This part sits on the back of a hand exoskeleton glove and ties four knuckle blocks to a leather wrap round the wrist. Datum: wrist centre, x to the fingers, y to the thumb, z up.

- Knuckles: (98, 33, 9), (102, 8, 21), (92, -19, 22), (82, -42, 8). Yaw to the thumb 5, 5, -6, -14°; front up 4, 2, 2, 0°; thumb side down 12, 5, -2, -9°.
- Blocks: 16 wide, 31 to 55 behind each knuckle, soles 17 above it. Each has an M2 screw 45 behind and a 4 mm peg 35 behind, both at y -1.4. Foam 2 mm thick lies on the glove, 12 above the knuckle.
- Wrap: reachable at x 15 to 27.
- Wrist linkage: 2 mm pins on the axis x 24, z 38, outside y ±27.5; the one at -y has a 12 x 7 sensor board.
- Circuit board: 26 x 34, centred at (27.5, 0.5), underside z 28.

Each block pushes forward with up to 128 N. We need 20 a year.

Four seats at four angles leave no flat face to print on, and the horns for the wrist pins are loaded across any layer. So I sinter it in PA12 and ream the two pin seats in line in one jig.

Each block gets a slab 3 mm thick and 18 wide. A 4.3 mm hole takes its peg, which carries the thrust, and an M2 insert holds it down. Stitches through the foam pad lie in grooves 0.5 deep, so the block sits flat over the thread.

Webs join the slabs to each other and to a shelf, which is arched underneath to follow the hand and carries the circuit board on two bosses. From the shelf a heel of 12 x 32 mm reaches down to the wrap. Its 24 stitch holes share 4 x 128 = 512 N, about 21 N a stitch.

The horns rise on both sides to lugs 4 mm thick. The lug at -y widens into a recess for the sensor board. A bar at the shelf's corner takes a cable tie for the leads.

CAD program (build123d, mm):

```python
"""Dorsal plate. A slab under each knuckle block, webs between them, a shelf for the circuit board (the collector), a heel on the wrist strap and two horns for the wrist pins."""

import functools
import math
from collections import namedtuple
from build123d import *

Digit = namedtuple("Digit", "knuckle yaw pitch roll spread bends lengths tip_lug")
FINGERS = {  # the rolls step evenly, so that the fingers shut side by side
    "index": Digit((98, 33, 9), 5, 4, 12, 13, (11, 25, 31), (45, 26, 24), 6),
    "middle": Digit((102, 8, 21), 5, 2, 5, -9, (9, 18, 33), (49, 28, 26), 5),
    "ring": Digit((92, -19, 22), -6, 2, -2, -8, (14, 5, 53), (45, 26, 24), 6),
    "little": Digit((82, -42, 8), -14, 0, -9, -14, (28, 6, 20), (38, 23, 22), 8.5),
}
KNIT = 1
WRAP_ROWS = [(2, 0, -1, 29.5, 22, 0, 0), (27, 0, -1, 30, 22.4, 0, 0), (35, 0, -2, 32.6, 23.4, 2, 0), (47, -0.8, 1, 35.3, 22.3, 5, 0.8)]
PIN_HEAD_D = 3
PRESS_D = 1.98
LEAD_IN = 0.3
TONGUE = 4
FORK = 4.4
MAGNET_D = 4
STITCH_D = 1.2
HOUSING_L, HOUSING_TOP = 14, 4.5
WIRE_WAY = 1.6
SPOUT_BEHIND = 5.2
HALL_L = 12
HALL_W = 7
HALL_T = 0.8
HALL_R = 1
HALL_ROOM = 1.6
HALL_CHIP_ROOM = 1.9
HALL_ROOM_W = 3.8
SKIN_Z, PAD_T, SLAB_T = 12, 2, 3
PAD_STITCHES = ((-43, -31), (-4.6, 4.6))
BLOCK_X, BLOCK_W, BLOCK_Z = (-55, -31), 16, SKIN_Z + PAD_T + SLAB_T
BLOCK_WALL_TOP = 28
UNIT_LIFT = 2.5
BLOCK_SCREW = (-45, -1.4)
BLOCK_PEG = (-35, -1.4)
PEG_D = 4
ROD_Y = 5.6
LOCK_X = -38
LOCK_D = 6.4
INSERT_D = 3
INSERT_L = 3
SHELF_X, SHELF_Y, SHELF_Z, SHELF_ARCH = (15, 41), (-18, 19), (17, 26.5), (-1, 34, 24.3)  # its underside is arched: centre z, half width, half height
HEEL_X, HEEL_W = (15, 27), 32  # it stands through the knit on the wrist strap, far enough forward for the hand to bend back
HEEL_STITCHES = [(x, y) for x in (17.5, 21, 24.5) for y in range(-14, 15, 4)]
COLLECTOR_AT, COLLECTOR_L, COLLECTOR_W, COLLECTOR_T = (27.5, 0.5, 28), 26, 34, 1
COLLECTOR_HOLES = [(1.3, -3.2), (9, 7.5)]
COLLECTOR_ROOM = 5.6
COLLECTOR_PLUGS = {"lead": (-8, -13.6, 180), "index": (8.9, 13.6, 0), "middle": (9, 0.7, 90), "ring": (9, -7.2, 90), "little": (0.9, -13.6, 180),
                   "thumb": (1, 13.6, 0), "nod": (-5, -6.2, 90), "swing": (-5, 1.7, 90)}  # side entry: x, y, and the turn of its mouth from +y
TIE_BAR = Pos(17, -23, 29) * Rot(10, 0, 0)
TIE_BAR_W = 5.2
TIE_BAR_T = 2.5
TIE_W = 2.5
TIE_T = 1
NEAR_HORN_FOOT, NEAR_HORN_BRACE = ((30, 39), (28, 32), (26, 37)), ((39, 47), (14, 22), (30, 38))
NEAR_HORN_WINDOW = ((40, 42), (26, 30.5), (28.6, 32)), ((30, 36), (20, 22), (28.6, 32))  # the index finger's plug passes it
FAR_HORN, FAR_HORN_END = [((41, 46), (-5, -1.2), (30, 45)), ((31, 35), (-5, -1.2), (45, 48.5))], ((30, 34), (45, 48.5))
BONE_REACH = 24
NOD_Z = 38
TRUNNION_Y = 27.5
TRUNNION_D = 6.6


def block(x, y, z, mode=Mode.ADD):
    """A box between two values on each axis."""
    with Locations((sum(x) / 2, sum(y) / 2, sum(z) / 2)):
        Box(abs(x[1] - x[0]), abs(y[1] - y[0]), abs(z[1] - z[0]), mode=mode)


def rod(start, end, d, mode=Mode.ADD):
    way = Vector(end) - Vector(start)
    add(Solid.make_cylinder(d / 2, way.length, Plane(start, z_dir=way)), mode=mode)


def hole(start, end, d):
    rod(start, end, d, Mode.SUBTRACT)


def led_hole(start, end, d, through=True):
    """A bore with a lead-in chamfer at its mouth, or at both."""
    hole(start, end, d)
    for a, b in [(start, end), (end, start)][:1 + through]:
        add(Solid.make_cone(d / 2 + LEAD_IN, d / 2, LEAD_IN, Plane(a, z_dir=Vector(b) - Vector(a))), mode=Mode.SUBTRACT)


def about(width):
    return -width / 2, width / 2


def corners(x, y, z, at=Location()):
    return [(at * Pos(a, b, c)).position for a in x for b in y for c in z]


def strut(*ends, mode=Mode.ADD):
    """A straight member that wraps two boxes, each (x, y, z) or (x, y, z, place)."""
    ConvexPolyhedron([corner for end in ends for corner in corners(*end)], mode=mode)


def seat(digit):
    """A digit's knuckle in the hand: x along the digit, z out of its back."""
    return Pos(digit.knuckle) * Rot(0, 0, digit.yaw) * Rot(0, -digit.pitch, 0) * Rot(-digit.roll, 0, 0)


@functools.cache
def hall_room():
    """The recess for a Hall board, with pockets for its chip and its wires on each side of the pin's boss."""
    with BuildPart() as room:
        with BuildSketch():
            RectangleRounded(HALL_L + 0.2, HALL_W + 0.3, HALL_R)
        extrude(amount=HALL_T)
        for side, depth in ((1, HALL_CHIP_ROOM), (-1, HALL_ROOM)):
            block((side * MAGNET_D / 2, side * (HALL_L / 2 - 0.3)), about(HALL_ROOM_W), (HALL_T, HALL_T + depth))
    return room.part


def hall_seat(foot, pads_ahead=False):
    """A Hall board's place in its housing: flush with the thumb side, parts inward."""
    return Pos(foot[0], TONGUE / 2, foot[1]) * Rot(90, 0, 0) * Rot(0, 0, 180 * pads_ahead)


def oval(x, y, z, half_width, half_height, droop, lead, less=0.0):
    """A section of the hand across x, arched like the row of knuckles."""
    points = []
    for k in range(16):
        u, v = (math.copysign(abs(f(k * math.pi / 8)) ** (0.85 if droop else 1), f(k * math.pi / 8)) for f in (math.cos, math.sin))
        share = u * (half_width - less) / half_width
        points.append(Vector(x + lead * share, y + half_width * share, z + (half_height - less) * v - droop * share ** 2))
    return Wire([Edge.make_spline(points, periodic=True, parameters=list(range(17)))])


def wrap_core(less):
    """The wrist and the heel of the hand, so far under the knit's outside."""
    return Solid.make_loft([oval(*row, less) for row in WRAP_ROWS], ruled=True)


NOD = Pos(BONE_REACH, 0, NOD_Z)
NOD_LUG_Y = TRUNNION_Y + FORK / 2
NOD_HOUSING = NOD * Pos(0, -NOD_LUG_Y) * Rot(0, -90, 0)  # on end, in the lug at -y

seats = [seat(finger) for finger in FINGERS.values()]
slab_x, slab_z, edge = (BLOCK_X[0], BLOCK_X[1] + 3), (SKIN_Z + PAD_T, BLOCK_Z), BLOCK_W / 2 + 1
inner, slab_end = (slab_z[0] + 0.2, slab_z[1] - 0.2), (slab_x[0] - 2.5, slab_x[0] + 3)
web_x, shelf_front, top = (slab_x[0] + 1, slab_x[1] - 8), (SHELF_X[1] - 2, SHELF_X[1] + 2), SHELF_Z[1]
lug_y = NOD_LUG_Y - TONGUE / 2, NOD_LUG_Y + TONGUE / 2
with BuildPart() as plate:
    block(SHELF_X, SHELF_Y, SHELF_Z)
    for at in seats[1:3]:
        y = 0.8 * (at * Pos(slab_x[0], 0, BLOCK_Z)).position.Y
        strut((slab_end, (-edge + 1, edge - 1), inner, at), (shelf_front, (y - 6, y + 6), (top - 2, top)))
    strut((slab_end, (-edge, 0), inner, seats[0]), ((SHELF_X[0] + 6, SHELF_X[1]), (SHELF_Y[1] - 3, SHELF_Y[1]), (SHELF_Z[0] + 3, top)))
    strut((slab_end, (1, edge), inner, seats[3]), ((SHELF_X[0] + 1, SHELF_X[0] + 14), (SHELF_Y[0], SHELF_Y[0] + 3), (SHELF_Z[0] + 3, top)))
    with BuildSketch(Plane.YZ.offset(SHELF_X[0] - 1)):
        with Locations((0, SHELF_ARCH[0])):
            Ellipse(*SHELF_ARCH[1:])
    extrude(amount=SHELF_X[1] - SHELF_X[0] + 2, mode=Mode.SUBTRACT)
    with BuildPart():
        block(HEEL_X, about(HEEL_W), SHELF_Z)
        add(wrap_core(KNIT), mode=Mode.SUBTRACT)
    for a, b in zip(seats, seats[1:]):
        strut((web_x, (-edge - 1.5, -edge + 1), inner, a), (web_x, (edge - 1, edge + 1.5), inner, b))
    # Horns: a plain lug at +y, and the sensor board's housing at -y
    strut(NEAR_HORN_FOOT, ((BONE_REACH - 1, BONE_REACH + 2), lug_y, (NOD_Z - 4, NOD_Z + 1)))
    strut(((NEAR_HORN_FOOT[0][1] - 5, NEAR_HORN_FOOT[0][1]), *NEAR_HORN_FOOT[1:]), NEAR_HORN_BRACE)
    strut(NEAR_HORN_FOOT, (slab_end, (-edge, -edge + 4), inner, seats[0]))
    rod(*((BONE_REACH, y, NOD_Z) for y in lug_y), TRUNNION_D)
    far_y, (end_x, end_z) = (-lug_y[1], -lug_y[0]), FAR_HORN_END
    strut(*FAR_HORN)
    strut(FAR_HORN[1], (end_x, far_y, end_z))
    strut((end_x, far_y, end_z), ((BONE_REACH, BONE_REACH + HOUSING_TOP), far_y, (NOD_Z + 2, NOD_Z + HOUSING_L / 2)))
    strut(*NEAR_HORN_WINDOW, mode=Mode.SUBTRACT)
    with BuildSketch(Plane.XZ.offset(NOD_LUG_Y)):
        with Locations((BONE_REACH, NOD_Z)):
            RectangleRounded(2 * HOUSING_TOP, HOUSING_L, 1.5)
    extrude(amount=TONGUE / 2, both=True)
    add(hall_room().moved(NOD_HOUSING * hall_seat((0, 0), True)), mode=Mode.SUBTRACT)
    hole(*((NOD_HOUSING * Pos(SPOUT_BEHIND, y)).position for y in about(TONGUE)), WIRE_WAY)
    for side in (1, -1):
        led_hole(*((BONE_REACH, side * y, NOD_Z) for y in reversed(lug_y)), PRESS_D, False)
        hole(*((BONE_REACH, side * y, NOD_Z) for y in (lug_y[1], lug_y[1] + 2)), PIN_HEAD_D + 0.6)
    # Room for the blocks and the collector
    for at in seats:
        with Locations(at):
            block((BLOCK_X[0] - 0.5, 0), about(BLOCK_W + 1), (BLOCK_Z - 1, BLOCK_WALL_TOP + UNIT_LIFT + 0.5), Mode.SUBTRACT)
            block((LOCK_X - LOCK_D, 0), (0, ROD_Y + LOCK_D / 2 + 0.4), (BLOCK_Z - 0.1, BLOCK_WALL_TOP), Mode.SUBTRACT)
    with Locations(Pos(COLLECTOR_AT)):
        block(about(COLLECTOR_L + 1.2), about(COLLECTOR_W + 1.2), (top - COLLECTOR_AT[2], COLLECTOR_ROOM), Mode.SUBTRACT)
        for x, y, turn in COLLECTOR_PLUGS.values():
            with Locations(Pos(x, y) * Rot(0, 0, turn)):
                block(about(7), (0, 10), (COLLECTOR_T - 0.2, COLLECTOR_ROOM), Mode.SUBTRACT)
    with Locations(TIE_BAR):
        block(about(TIE_BAR_W + 2 * TIE_T + 1), about(TIE_W + 0.6), (-TIE_BAR_T - TIE_T - 0.5, 0), Mode.SUBTRACT)
        block(about(TIE_BAR_W), about(TIE_W + 3), (-TIE_BAR_T, 0))
        block(about(TIE_BAR_W), (-TIE_W / 2 - 1.5, -TIE_W / 2 - 0.3), (-TIE_BAR_T - TIE_T, 0))
    strut((about(TIE_BAR_W), (TIE_W / 2 + 0.3, TIE_W / 2 + 1.5), (-TIE_BAR_T - TIE_T, 0), TIE_BAR), ((SHELF_X[0], SHELF_X[0] + 7), (SHELF_Y[0], SHELF_Y[0] + 0.6), (top - 5, top)))
    for at in seats:
        with Locations(at):
            block(slab_x, (-edge, edge), slab_z)
    with Locations(seats):
        hole(*((*BLOCK_SCREW, z) for z in slab_z), INSERT_D)
        hole(*((*BLOCK_PEG, z) for z in slab_z), PEG_D + 0.3)
        # Stitch holes, with a groove that sinks the thread under the block
        for y in PAD_STITCHES[1]:
            for x in PAD_STITCHES[0]:
                hole(*((x, y, z) for z in slab_z), STITCH_D + 0.3)
            block(PAD_STITCHES[0], (y - STITCH_D / 2, y + STITCH_D / 2), (BLOCK_Z - 0.5, BLOCK_Z), Mode.SUBTRACT)
    with Locations(HEEL_STITCHES):
        hole(*((0, 0, z) for z in SHELF_Z), STITCH_D + 0.3)
    for x, y in COLLECTOR_HOLES:
        x, y = x + COLLECTOR_AT[0], y + COLLECTOR_AT[1]
        rod((x, y, top), (x, y, COLLECTOR_AT[2]), INSERT_D + 3.4)
        hole((x, y, COLLECTOR_AT[2] - INSERT_L - 0.8), (x, y, COLLECTOR_AT[2]), INSERT_D)

result = plate.part
```
